Enclosure for a 10.2 kg, 60 A busway plug-in switch; indoors, IP20, 2,000 a year, no dedicated press tools. Datum: the cover's lower left front corner; x right, y back, z up.

- Cover: cavity 397 x 252, face 1.5; hinge leaves 1.1 thick, right, z 55 and 200.
- Duct: 146 high, middle z 99, flat against the rear face at y 150.
- Through the rear: three sleeves 26 square, x 58, z 51/99/147, steel 10 mm off; M6 hanger bolts, x 30/370, z 17.5/180.5; a hook, x 7 to 10, z 174 to 199.5.
- On the rear: switch base, x 33 to 223; fuse base, x 273 to 375; earth stab, x 58, z 200.5/212.5; earth lug, x 330, z 212; shaft bracket, M5 screws, x 191, z 201/221; rotor bearing, M5 screws, x 133/151, z 213.
- Through the left: lever shaft, y 100, z 211, and two 12 mm studs circling it at radius 26.
- On the left, inside: mechanism plate, three M5 screws, at y 40, z 72; y 64, z 110; y 139, z 152.
- Conduits: 3/4 and 1 inch, right; 1 inch, above and below.

The box is 1.5 mm DC01, punched on a turret with standard tools and bent on a brake, which at 2,000 a year spares a press tool. Four walls fold up from one blank. The corners are welded, then all is powder coated with the earth points masked.

Outside it measures 394.8 x 249.8. That leaves 1.1 mm inside the cover on every side, just the thickness of a hinge leaf.

The three sleeves share one window, 46 x 142. It keeps 10 mm round them, puts no earthed steel between the phases, and is covered by the 146 mm duct. The bases' screws are countersunk, because the duct lies flat on that wall.

The hook runs less than 5 mm from the left wall's outside, so its window has to pass through the bend. A 67 mm hole in the left wall clears the circling studs by 1.5 mm. Knockouts are 28 mm for 3/4 inch conduit and 35 mm for 1 inch.

CAD program (build123d, mm):

```python
"""Box."""

from math import radians, tan
from build123d import *

SHEET = 1.5
PLAY = 0.3
COAT = 0.1  # room for the powder coat on each side of a close hole
LENGTH, HEIGHT = 400, 255
DEPTH = 150
CORNER_GAP = 0.2
HINGE_T = 1.1
HINGE_Y = 19.5
HINGE_HOLE = (8.8, 17)
HINGE_Z = (55, 200)
WALL = SHEET + HINGE_T  # from the cover's edge to the box
KNOCKOUT_D, KNOCKOUT_H, KNOCKOUT_X = (35, 28), 1, 362  # 1 and 3/4 inch conduit
KNOCKOUT_Y, KNOCKOUT_Z = 85, (99, 205)
PIVOT = (100, 211)
STUD_R = 26
STUD_D = 12
HOOK_WINDOW = (12, 171.5, 199.6)  # x to, z from, z to
PLATE_SCREWS, BRACKET_SCREWS, BEARING_SCREWS = [(40, 72), (64, 110), (139, 152)], [(191, 201), (191, 221)], [(133, 213), (151, 213)]
PITCH, MIDDLE = 48, 99
BARRIERS = [k * PITCH / 2 for k in (-3, -1, 1, 3)]
FLOOR_Y = DEPTH - SHEET
STRAP_W = 18
STAB_X = 58
STAB_WINDOW = (46, 142)
BASE_SCREWS = ((95, 195), (292, 336))
BASE_SINK = (8.4, 6.4)
LUG_W = STRAP_W
LUG_SCREW = 14
EARTH_LUG_AT, PEG_D, PEG_H = (330, 212), 4, 0.9
EARTH_STAB_BOLTS = (28, 40)  # above the duct
DUCT_H = 147  # the duct's 146 and 1 of play
HANGER_SPAN = 340
HANGER_STUD = 8
UP = (Align.CENTER, Align.CENTER, Align.MIN)
FLIP = Rot(180, 0, 0)


def on_floor(x=0, v=0, w=0):
    """A place over the rear wall: own z toward the cover."""
    return Plane.XZ.location * Pos(x, MIDDLE + v, w - FLOOR_Y)


def strip(path, t, r):
    """The section of a bent strip about its middle line; r: the inside radius, or one for each bend."""
    at, *corners = map(Vector, path)
    with BuildSketch() as section:
        with BuildLine(mode=Mode.PRIVATE) as middle:
            for corner, onward, inside in zip(corners, corners[1:], r if isinstance(r, list) else [r] * len(path)):
                into, out = (corner - at).normalized(), (onward - corner).normalized()
                setback = (inside + t / 2) * tan(radians(into.get_angle(out)) / 2)
                Line(at, corner - into * setback)
                at = corner + out * setback
                TangentArc(corner - into * setback, at, tangent=into)
            Line(at, corners[-1])
        for side in (Side.LEFT, Side.RIGHT):
            make_face(middle.wire().offset_2d(t / 2, side=side).edges())
    return section.sketch


def flange(at, way, wide, high, t, r):
    """A flange that turns up from a sheet on z = 0; its bend begins at `at` and runs out along `way`."""
    with BuildPart() as bent:
        with BuildSketch(Plane.XZ):
            add(strip([(-1, t / 2), (r + t / 2, t / 2), (r + t / 2, high)], t, r))
        extrude(amount=wide / 2, both=True)
    return Location((*at, 0), way) * bent.part


def tray(long, wide, high, r):
    """Four walls folded up from one sheet; the long ones lap the short ones."""
    x, y = long / 2 - r - SHEET, wide / 2 - r - SHEET
    with BuildPart() as folded:
        Box(2 * x, 2 * y, SHEET, align=UP)
        for at, way, span in (((x, 0), 0, y), ((0, y), 90, x), ((-x, 0), 180, y), ((0, -y), 270, x)):
            add(flange(at, way, 2 * span, high, SHEET, r))
        with BuildSketch(Plane.XY.offset(r + SHEET)):
            with GridLocations(0, wide - SHEET, 1, 2):
                Rectangle(long, SHEET)
            with GridLocations(long - SHEET, 0, 2, 1):
                Rectangle(SHEET, wide - 2 * (SHEET + CORNER_GAP))
        extrude(amount=high - r - SHEET)
    return folded.part.fix()


FLOOR_SCREWS = [(x, v) for pair in BASE_SCREWS for x in pair for v in BARRIERS[1:3]]
HINGE_RIVETS = [(HINGE_Y + HINGE_HOLE[0], z + side * HINGE_HOLE[1]) for z in HINGE_Z for side in (-1, 1)]

knockouts = [*[(d, (LENGTH - WALL, KNOCKOUT_Y, z), (-1, 0, 0)) for d, z in zip(KNOCKOUT_D, KNOCKOUT_Z)],
             *[(KNOCKOUT_D[0], (KNOCKOUT_X, KNOCKOUT_Y, z), (0, 0, way)) for z, way in ((WALL, 1), (HEIGHT - WALL, -1))]]
with BuildPart() as box:
    add(Pos(LENGTH / 2, DEPTH, HEIGHT / 2) * Rot(90, 0, 0) * tray(LENGTH - 2 * WALL, HEIGHT - 2 * WALL, DEPTH - SHEET, SHEET))
    with BuildSketch(Plane.XZ.offset(-DEPTH)):  # rear wall
        with Locations((STAB_X, MIDDLE)):
            Rectangle(*STAB_WINDOW)
        with Locations((LENGTH / 2, MIDDLE)), GridLocations(HANGER_SPAN, DUCT_H + 2 * HANGER_STUD, 2, 2):
            Rectangle(6.5 + 2 * COAT, 6.5 + 2 * COAT)  # for the necks of carriage bolts DIN 603 M6
        with Locations(EARTH_LUG_AT, *[(STAB_X, MIDDLE + DUCT_H / 2 + v) for v in EARTH_STAB_BOLTS]):
            Circle(2.75)
        with Locations(BRACKET_SCREWS + BEARING_SCREWS):
            Circle(3)  # room to line up the bearings
    extrude(amount=SHEET, mode=Mode.SUBTRACT)
    with Locations([on_floor(x, v, -SHEET) * FLIP for x, v in FLOOR_SCREWS]):  # the heads lie flush on the duct's face
        CounterSinkHole(BASE_SINK[1] / 2, BASE_SINK[0] / 2, SHEET, 90)
    for y, mode in ((DEPTH, Mode.SUBTRACT), (FLOOR_Y, Mode.ADD)):  # half shears that keep the earth lug from turning
        with Locations(Plane.XZ.offset(-y)), Locations((EARTH_LUG_AT[0] + LUG_SCREW, EARTH_LUG_AT[1])), GridLocations(0, LUG_W + PEG_D + 2 * PLAY, 1, 2):
            Cylinder(PEG_D / 2, PEG_H, align=UP, mode=mode)
    with Locations((0, DEPTH - 6, HOOK_WINDOW[1])):  # runs through the bend
        Box(HOOK_WINDOW[0], 6, HOOK_WINDOW[2] - HOOK_WINDOW[1], align=Align.MIN, mode=Mode.SUBTRACT)
    with BuildSketch(Plane.YZ.offset(WALL)):  # left wall
        with Locations(PIVOT):
            Circle(STUD_R + STUD_D / 2 + 1.5)
        with Locations(PLATE_SCREWS):
            Circle(2.75)
    extrude(amount=SHEET, mode=Mode.SUBTRACT)
    with Locations(Plane.YZ.offset(LENGTH - WALL)), Locations(HINGE_RIVETS):
        Hole(1.65 + COAT, SHEET)
    for d, at, way in knockouts:
        for inward, mode in ((0, Mode.SUBTRACT), (SHEET, Mode.ADD)):
            with Locations(Plane(at, z_dir=way).offset(inward)):
                Cylinder(d / 2, KNOCKOUT_H, align=UP, mode=mode)

result = box.part
```
